When the dust bin of a robot vacuum cleaner is pushed in, two air passages must seal at once against its front: dirty air into the bin, and clean air back to the blower. The fixed side is a flat land 72.4 mm wide and 48.3 high. Measured up from the land's lower edge, both 60 mm wide and centred across the land, the dirt port runs from 5.2 to 19.2 mm and the clean port from 36 to 45.5. The bin arrives square to the land and stops 4.6 to 5.1 mm away, since its wall leans; it then settles back by up to 1 mm on its catch. Suction reaches 1,500 Pa, the air is dusty, and the bin is emptied daily by hand. 50,000 cleaners are built a year.

The gap can grow to 5.1 + 1 = 6.1 mm, and it differs by half a millimetre between top and bottom. Only something soft and thick follows that with a light push. A foam sheet of 8 mm is still squeezed by 1.9 mm at the worst place and by 3.4 at most. A rubber lip would need a mould and a truer wall.

The bin arrives square, so the foam is pressed and not rubbed. It is glued to the fixed land, where daily emptying does not touch it.

One piece seals both ports. It measures 73 x 48.9 mm with two windows, and 16.8 mm of foam keeps dirty air from the clean. The clean window stops 1.5 mm short of the port's top, which leaves 4.6 mm of foam above it.

A steel-rule die cuts outline and windows in one stroke.

CAD program (FreeCAD, mm):

```python
"""Port gasket, drawn flat. y is the height above the floor, x runs from the cleaner's middle: the land's lower edge is at y = 21.8, its middle at x = 4."""

import FreeCAD as App
import Part
from FreeCAD import Vector

CEILING = 71
PORT_X = (-26, 34)
DIRT_Z = (27, 41)
AIR_Z = (57.8, 67.3)
PORT_GASKET = 8


def rect(x0, x1, y0, y1, radius, thick):
    box = Part.makeBox(x1 - x0, y1 - y0, thick, Vector(x0, y0, 0))
    corners = [e for e in box.Edges if e.BoundBox.ZLength > thick / 2]
    return box.makeFillet(radius, corners)


thick = PORT_GASKET

piece = rect(PORT_X[0] - 6.5, PORT_X[1] + 6.5, DIRT_Z[0] - 5.5, CEILING - 0.6, 2, thick)
piece = piece.cut(rect(*PORT_X, *DIRT_Z, 3, thick))
piece = piece.cut(rect(*PORT_X, AIR_Z[0], AIR_Z[1] - 1.5, 1.5, thick))

result = piece
Part.show(result)
```
